- Job: one of three parallel turns of an induction coil. It surrounds a steel pipe, carries current round it and is cooled from inside.
- Datum: the pipe's axis, horizontal. The pipe is up to 133 mm in diameter and must not be touched, but the gap should be small.
- Both ends land on two copper manifolds below the pipe. The landing floors are vertical, face outwards and lie 21.5 mm apart, symmetrical about the axis.
- Each landing is centred 76.4 mm below the axis, over a 6 mm coolant hole. Its pocket is 1 mm deep, cut to suit this part, and can be up to 10 mm high.
- The next turn is 26 mm away along the axis.
- Duty: up to about 450 A at 15 to 30 kHz; 2 l/min of water-based coolant, tested at 6 bar.
- The ends are torch-brazed. The pipe may be red hot.
- 600 a year.

The part has to be conductor and coolant pipe at once, so it is soft deoxidised copper tube, which takes the torch without turning brittle. I use 8 × 1 mm stock. The wall is 1.75 skin depths at 15 kHz, and the 6 mm bore matches the coolant holes and carries 2 l/min at 1.2 m/s.

A 140 mm bore leaves 3.5 mm round the largest pipe. That puts the tube's centreline at 74 mm radius, which does not reach landings 76.4 mm below the axis. The ring therefore stops 25 degrees short of the bottom on each side and runs on in a straight tail of about 23 mm. The rolls need such a straight to grip, and one radius does the whole ring.

Both tails are then mitred in one set-up to vertical faces 21.5 mm apart. They sit flat on the landing floors and cannot slide into the manifolds and block them.

The model, in FreeCAD:

```python
"""Loop. Open ring about X, its opening downward between two straight, mitred ends."""

import math

import FreeCAD as App
import Part
from FreeCAD import Vector

BORE = 140
TUBE_D = 8
TUBE_WALL = 1  # 1.75 skin depths at 15 kHz
ENTRY = 25  # degrees; the rolls leave the ends straight, which sets the manifolds (the leads) outside the bore
LEAD = 11
SLIT = 1.5
SEAT_DEPTH = 1
LOOP_R = (BORE + TUBE_D) / 2
TUBE_BORE = TUBE_D - 2 * TUBE_WALL
PAIR_W = 2 * LEAD + SLIT
OPENING = PAIR_W - 2 * SEAT_DEPTH
COS = math.cos(math.radians(ENTRY))
SIN = math.sin(math.radians(ENTRY))
TAN = math.tan(math.radians(ENTRY))
TAIL = LOOP_R * TAN - OPENING / 2 / COS  # the straight at each end of a loop
SAWN_TAIL = TAIL + TUBE_D / 2 * TAN + 1  # before its mitre is cut
AXIS_Z = LOOP_R / COS - (OPENING + SEAT_DEPTH) / 2 * TAN

end = Vector(0, LOOP_R * SIN, -LOOP_R * COS)
along = Vector(0, -COS, -SIN)  # from the ring's end into the opening
disc = Part.Face(Part.Wire(Part.makeCircle(TUBE_D / 2, end, along)))
bore = Part.Face(Part.Wire(Part.makeCircle(TUBE_BORE / 2, end, along)))
section = disc.cut(bore).Faces[0]

ring = section.revolve(Vector(0, 0, 0), Vector(1, 0, 0), 360 - 2 * ENTRY)
tail = section.extrude(along * SAWN_TAIL)
other_tail = tail.mirror(Vector(0, 0, 0), Vector(0, 1, 0))
loop = ring.fuse([tail, other_tail]).removeSplitter()

opening = Part.makeBox(
    2 * TUBE_D, OPENING, 2 * TUBE_D,
    Vector(-TUBE_D, -OPENING / 2, -AXIS_Z - TUBE_D),
)
result = loop.cut(opening)
Part.show(result)
```
